This part closes the belt drive on the side of a robot's elbow, the place that hits machines first when an arm is badly taught. Places are (rear, up) in mm from the elbow axis.

- Rim: radius 64 about (0, 0), radius 55 about (25, −166), hollow in front to radius 301 about (−335, −150)
- M4 threads in the cheek at (−51, 25), (−42, −56), (−27, −126), (−10, −199), (70, −185), (68, −111), (61, −35), (46, 35)
- Gasket between, 0.8 mm when pressed
- Pulleys and their screws stand 10.3 mm above the cheek's rim; the belt runs between (0, 0) and (25, −166)
- Users' hose brackets screw on outside with M4 at (15, −69) and (47, −69)
- It may stand 40 mm off the cheek
- IP54; 400 a year

Knocks, a curved rim and threads on the outside rule out thin sheet. A356 is sand-cast with a 4 mm wall, faced, drilled and painted; a pattern is cheap enough for 400 a year.

The cover is 24 mm high and crowned: its edge draws in by 13 mm toward the top, so it glances off what it touches. Inside, 20 mm of height over the gasket clears the pulley screws by about 10 mm.

That depth leaves room for the two bracket threads. Each has a boss reaching 10 mm down from the top, with a 1.5 mm spot face and 5 mm of thread. About 2 mm of metal stays under the hole, so it does not break the seal.

The eight screws sit in recesses open to the edge, with 8 mm of metal under each head. Their heads are out of harm's way, and chips can be brushed out.

The model, in CadQuery:

```python
"""Elbow belt cover.

The origin is on the shoulder axis, in the arm's middle plane, 590 mm below the elbow axis.
x points to the rear and z up; the cover's outside faces -y.
"""

import math
import cadquery as cq

UPPER_ARM = 590  # axis 2 to axis 3
STOCK = 2.5  # left on a casting for machining
GASKET_FITTED = 0.8
PITCH = 0.7  # M4
CLEARANCE = 4.5
COUNTERBORE = 8
ARM_FACE = 106
BAY = (25, 424)  # centre of the cover's lower end, over the motor of axis 3
ELBOW_COVER = [(0, UPPER_ARM, 64), (-335, 440, -301), (*BAY, 55)]
ELBOW_COVER_FORM = [(0, 0), (9, 1), (18, 5), (24, 13)]  # height, inset
ELBOW_COVER_SCREWS = [(-51, 615), (-42, 534), (-27, 464), (-10, 391), (70, 405), (68, 479), (61, 555), (46, 625)]
ELBOW_COVER_EYES, EYE_D = [(15, 521), (47, 521)], 14  # tapped bosses for the user's brackets
WALL = 4
GRIP = 8  # metal under a screw's head
EYE_DEEP, EYE_BOSS, RECESS_W = 1.5, 10, 8


def seat(h=0):
    """A workplane at height h above the cover's seat. Places on it are (x, z)."""
    return cq.Workplane("XZ", origin=(0, -ARM_FACE - GASKET_FITTED - h, 0))


def arcs(outline, inset=0):
    """The outline moved in by inset, as (start, middle, end) for each corner; straight lines join them."""
    ways = []
    for a, b in zip(outline, outline[1:] + outline):
        ways.append(math.atan2(b[1] - a[1], b[0] - a[0]) - math.asin((b[2] - a[2]) / math.dist(a[:2], b[:2])))
    out = []
    for (u, v, r), come, go in zip(outline, ways[-1:] + ways, ways):
        turn = (go - come) % math.tau if r > 0 else -((come - go) % math.tau)
        reach = r - inset
        out.append([(u + reach * math.sin(a), v - reach * math.cos(a)) for a in (come, come + turn / 2, go)])
    return out


def loop(wp, inset=0):
    """The cover's outline, drawn on a workplane."""
    corners = arcs(ELBOW_COVER, inset)
    wp = wp.moveTo(*corners[0][0])
    for (_, middle, end), after in zip(corners, corners[1:] + corners):
        wp = wp.threePointArc(middle, end).lineTo(*after[0])
    return wp.close().val()


def dish(inset=0):
    """A crowned cover standing on a face, with stock under its rim; inset gives its inside."""
    top = ELBOW_COVER_FORM[-1][0]
    flare = [(h - inset * h / top, i + inset) for h, i in ELBOW_COVER_FORM]
    steps = [(-STOCK - bool(inset), inset - 0.3), *flare[1:]]
    return cq.Workplane(obj=cq.Solid.makeLoft([loop(seat(h), i) for h, i in steps]))


def cones(places, d, low, high, top_d):
    cone = cq.Solid.makeCone(d / 2, top_d / 2, high - low)
    return seat(low).pushPoints(places).eachpoint(lambda loc: cone.moved(loc), True)


def cover_room():
    """The inside, less a boss behind each screw and each eye."""
    boss, high = COUNTERBORE + 5, ELBOW_COVER_FORM[-1][0]
    return (
        dish(WALL)
        .cut(cones(ELBOW_COVER_SCREWS, boss, -5, 40, boss + 3))
        .cut(cones(ELBOW_COVER_EYES, 9, high - EYE_BOSS, high, EYE_D + 3))
    )


def nearest_on_edge(place):
    """The point of the cover's outline that is nearest to a place."""
    p = cq.Vector(*place)
    vertex = cq.Vertex.makeVertex(p.x, p.y, 0)
    edge = min(loop(cq.Workplane("XY")).Edges(), key=lambda e: e.distance(vertex))
    if edge.geomType() == "CIRCLE":
        centre = edge.arcCenter()
        return centre + (p - centre).normalized() * edge.radius()
    start, way = edge.startPoint(), edge.tangentAt(0)
    return start + way * (p - start).dot(way)


def screw_recess(place):
    """Open toward the cover's nearest edge."""
    p, edge = cq.Vector(*place), nearest_on_edge(place)
    out = edge - p
    length = out.Length + RECESS_W / 2 + 2
    middle = p + out.normalized() * (length / 2)
    angle = math.degrees(math.atan2(out.y, out.x))
    return seat(GRIP).center(middle.x, middle.y).slot2D(length + RECESS_W, RECESS_W, angle).extrude(26)


shell = dish().cut(cover_room())

# the machined seat
shell = shell.cut(seat(-12).center(0, 500).rect(300, 400).extrude(12))

# screws
for place in ELBOW_COVER_SCREWS:
    shell = shell.cut(screw_recess(place))
shell = shell.cut(seat(-1).pushPoints(ELBOW_COVER_SCREWS).circle(CLEARANCE / 2).extrude(GRIP + 1))

# eyes: the thread at its major diameter, and the core hole under it
eye = ELBOW_COVER_FORM[-1][0] - EYE_DEEP
shell = (
    shell.cut(seat(eye).pushPoints(ELBOW_COVER_EYES).circle(EYE_D / 2).extrude(2))
    .cut(seat(eye - 5).pushPoints(ELBOW_COVER_EYES).circle(4 / 2).extrude(5))
    .cut(seat(eye - 5 - 2 * PITCH).pushPoints(ELBOW_COVER_EYES).circle((4 - PITCH) / 2).extrude(2 * PITCH))
)

result = shell
```
